In a robot's forearm drive, a 5M toothed belt 12 mm wide brings the motor's torque to a hollow shaft at 1.6:1, from a 35-tooth pulley 165.4 mm away; the large pulley is wanted, 400 a year. With the shaft's end face as z = 0 and + pointing away from the shaft, the shaft is Ø70 outside and Ø57 inside and has six M3 threads in its end on Ø63.5. A ball bearing's inner ring, Ø70 × 76, ends at z −19, the belt runs from z −9 to 3, the small pulley has a flange on its + side, and a fixed guard begins at z 9. An Ø49 tube passes through the middle, and the pulley turns at 1850 rpm with up to 9.2 N·m.

The ratio asks for 35 × 1.6 = 56 teeth, an outside of Ø88. At 1850 rpm the pulley's inertia counts against the motor, so it is aluminium, turned from tube, with the grooves milled afterwards. Sharp edges where the grooves meet the outside would cut into the roots of the belt's teeth, so both edges of every groove have a radius of 0.4 mm, about that of the 5M profile.

It slips over the shaft like a cap. The Ø70.04 bore centres it, and a 4 mm web lies on the shaft's end under the six M3 screws. Even at 1 kN each and a friction of 0.15 they hold 6 × 0.15 × 31.75 = 29 N·m, three times the load. Their heads end at z 7, clear of the guard. The web's Ø57 hole leaves 4 mm round the tube.

An Ø74 hub reaches back to the bearing and touches only its inner ring. The one flange, Ø94, stands on the shaft's side of the belt. With the small pulley's flange on the other side, the belt is held both ways and can still be slipped on.

CAD program (FreeCAD, mm):

```python
"""J4 pulley, the large one of the belt drive. Here the shaft's end face lies at z = -85, not 0; +z points away from the shaft."""

import math
import FreeCAD as App
import Part
from FreeCAD import Vector

CENTRE = (0, 0)
CLEAR = {3: 3.4, 4: 4.5, 5: 5.5, 6: 6.6, 8: 9, 10: 11}
LEAD_IN = 0.5
FIT = 0.04


def polar(r, angle, at=CENTRE):
    return at[0] + r * math.cos(math.radians(angle)), at[1] + r * math.sin(math.radians(angle))


def ring(d, count, start=0, at=CENTRE):
    return [polar(d / 2, start + 360 * k / count, at) for k in range(count)]


class Pulley:
    """An HTD pulley."""

    def __init__(self, teeth, pitch):
        self.teeth = teeth
        self.pitch = pitch
        self.d = round(teeth * pitch / math.pi - {5: 1.144, 3: 0.762}[pitch], 2)
        self.groove = {5: 3, 3: 2}[pitch]
        self.groove_circle = self.d + self.groove - {5: 4.4, 3: 2.6}[pitch]


def steps(*stages, bore=False, edge=LEAD_IN):
    """(diameter, station) points of a stepped shaft or bore from stages (diameter, from, to), with its outside corners broken."""
    points, inward = [], 1 if bore else -1
    for k, (d, a, b) in enumerate(stages):
        way = math.copysign(edge, b - a)
        free = [not 0 <= n < len(stages) or (stages[n][0] - d) * inward > 2 * edge for n in (k - 1, k + 1)]
        points += [(d + 2 * inward * edge, a), (d, a + way)] if free[0] and d and edge else [(d, a)]
        points += [(d, b - way), (d + 2 * inward * edge, b)] if free[1] and d and edge else [(d, b)]
    return points


J4_PULLEYS = (Pulley(35, 5), Pulley(56, 5))
J4_TEETH = (-95, -81)
J4_GROOVE_EDGE = 0.4  # radius where the grooves meet the outside; it spares the roots of the belt's teeth
J4_BEARING = (70, 90, 10)
J4_SHAFT_END = -85
J4_SHAFT_BORE = 57
J4_PULLEY_SCREWS = ring(63.5, 6, 30)
J4_PULLEY_OUTSIDE = steps((74, -104, -97), (94, -97, J4_TEETH[0]), (J4_PULLEYS[1].d, *J4_TEETH), edge=0.3)
J4_PULLEY_INSIDE = steps((J4_BEARING[0] + FIT, -104, J4_SHAFT_END), (J4_SHAFT_BORE, J4_SHAFT_END, J4_TEETH[1]), bore=True, edge=0.3)


def turned(outside, inside):
    """Revolves what lies between two runs of (diameter, station) points."""
    profile = [Vector(d / 2, 0, w) for d, w in outside + inside[::-1]]
    face = Part.Face(Part.makePolygon(profile + profile[:1]))
    return face.revolve(Vector(0, 0, 0), Vector(0, 0, 1), 360)


def clear(size, spots, seat, face):
    """The holes that these screws pass."""
    return [Part.makeCylinder(CLEAR[size] / 2, seat - face, Vector(x, y, face)) for x, y in spots]


def groove_pulley(pulley, a, b, edge):
    """The cutter for the grooves from station a to b, with both edges of each rounded by the radius `edge`."""
    outside = pulley.d / 2 - 0.001  # just inside the turned face, so that the two don't coincide
    r = pulley.groove / 2
    root = pulley.groove_circle / 2

    # centre of the rounding, and where it meets the outside
    cy = r + edge
    cx = math.sqrt((outside - edge) ** 2 - cy ** 2)
    phi = math.atan2(cy, cx)
    ox, oy = outside * math.cos(phi), outside * math.sin(phi)
    middle = (phi - math.pi / 2) / 2
    mx, my = cx + edge * math.cos(middle), cy + edge * math.sin(middle)

    pitch_angle = 360 / pulley.teeth
    land = math.radians(pitch_angle / 2)
    edges = []
    for k in range(pulley.teeth):
        turn = App.Rotation(Vector(0, 0, 1), k * pitch_angle)
        next_turn = App.Rotation(Vector(0, 0, 1), (k + 1) % pulley.teeth * pitch_angle)

        def at(x, y):
            return turn.multVec(Vector(x, y, a))

        edges += [
            Part.Arc(at(ox, -oy), at(mx, -my), at(cx, -r)).toShape(),
            Part.LineSegment(at(cx, -r), at(root, -r)).toShape(),
            Part.Arc(at(root, -r), at(root - r, 0), at(root, r)).toShape(),
            Part.LineSegment(at(root, r), at(cx, r)).toShape(),
            Part.Arc(at(cx, r), at(mx, my), at(ox, oy)).toShape(),
            Part.Arc(
                at(ox, oy),
                at(outside * math.cos(land), outside * math.sin(land)),
                next_turn.multVec(Vector(ox, -oy, a)),
            ).toShape(),
        ]
    teeth = Part.Face(Part.Wire(edges)).extrude(Vector(0, 0, b - a))
    return Part.makeCylinder(outside + 1, b - a, Vector(0, 0, a)).cut(teeth)


pulley = turned(J4_PULLEY_OUTSIDE, J4_PULLEY_INSIDE)
pulley = pulley.cut(groove_pulley(J4_PULLEYS[1], *J4_TEETH, J4_GROOVE_EDGE))
pulley = pulley.cut(clear(3, J4_PULLEY_SCREWS, J4_TEETH[1], J4_SHAFT_END))

result = pulley.removeSplitter()
Part.show(result)
```
